The rotor core of a ten-pole servo motor is built from thin sheets in two packs, each 32.5 mm long, and presses onto a 22.03 mm shaft with a keyway 4 mm wide whose floor is 9.5 mm from the axis. Ten magnets per pack are bonded on a 34.5 mm diameter with 1 mm between neighbours, and something must place them there. The two rows must stand 3° apart while sharing one keyway. A balance ring lies against each end of the core, with ten 3 mm holes on a 31 mm circle, one of them in line with the keyway. At a radius of 21 mm the field peaks at 0.95 T, and the core closes its path. Peak torque is 9.55 N m. We build 20,000 motors a year.

At 130 sheets a motor, or 2.6 million a year, a progressive die is the only sensible way, and a second die for the second row would be waste. So I put the key 1.5° off a pole's middle. Turned over, the same sheet stands 1.5° off the other way, and the rows are 3° apart.

The field hardly changes in the rotor, so 0.5 mm M400-50A will do; 65 sheets make a pack. Half a pole's flux is 0.95 x 21 / 5 = 4 T mm, and the 6.25 mm between bore and rim carry it at about 0.6 T. Ten ribs, 0.8 mm wide and 0.6 mm high, fit between the magnets with 0.1 mm at each side.

The key is 3.9 mm wide and stops 0.2 mm above the keyway's floor. If the press fit slipped, all keys together would bear peak torque at about 13 MPa, on the 1.13 mm of flank that the round shaft leaves them. Five half-sheared pegs of 1.5 mm lock each sheet into the next. Their pattern is the same when turned over: the packs meet pit to pit, and the pegs of each outermost sheet, 0.2 mm high, stand in every second hole of a balance ring.

The part in build123d (millimetres):

```python
"""Rotor lamination. The key stands half the skew off a pole, so the second pack is the first turned over."""

from math import cos, radians, sin
from build123d import *

POLES, ROW_SKEW = 10, 3
ROTOR_SHEET = 0.5
CORE_D = 34.5
CORE_BORE = 22
POLE_RIB_W, POLE_RIB_H = 0.8, 0.6
CORE_KEY_W, CORE_KEY_H, KEY_PLAY = 4, 1.5, 0.1
INTERLOCK_D, INTERLOCK_H, INTERLOCK_FIT = 1.5, 0.2, 0.02  # half-sheared pegs, each tight in the pit of the next sheet
INTERLOCK_R, INTERLOCKS = 15, range(36, 360, 72)
UP = (Align.CENTER, Align.CENTER, Align.MIN)


def polar(radius, angle):
    return radius * cos(radians(angle)), radius * sin(radians(angle))


POLE_ANGLES = [ROW_SKEW / 2 + 360 / POLES * k for k in range(POLES)]
RIB_ANGLES = [a + 180 / POLES for a in POLE_ANGLES]
TAB_AT, TAB_W = CORE_BORE / 2 - CORE_KEY_H + 2 * KEY_PLAY, CORE_KEY_W - KEY_PLAY


def core_outline():
    with BuildSketch() as outline:
        Circle(CORE_D / 2)
        with PolarLocations(CORE_D / 2, POLES, RIB_ANGLES[0]):
            Rectangle(2 * POLE_RIB_H, POLE_RIB_W)
    return outline.sketch


with BuildPart() as lamination:
    with BuildSketch():
        add(core_outline())
        Circle(CORE_BORE / 2, mode=Mode.SUBTRACT)
        with Locations((TAB_AT, 0)):
            Rectangle(2 * CORE_KEY_H, TAB_W, align=(Align.MIN, Align.CENTER))
    extrude(amount=ROTOR_SHEET)
    with Locations(*[polar(INTERLOCK_R, a) for a in INTERLOCKS]):
        Cylinder(INTERLOCK_D / 2, INTERLOCK_H, align=UP, mode=Mode.SUBTRACT)
        with Locations((0, 0, ROTOR_SHEET)):
            Cylinder((INTERLOCK_D + INTERLOCK_FIT) / 2, INTERLOCK_H, align=UP)

result = lamination.part
```
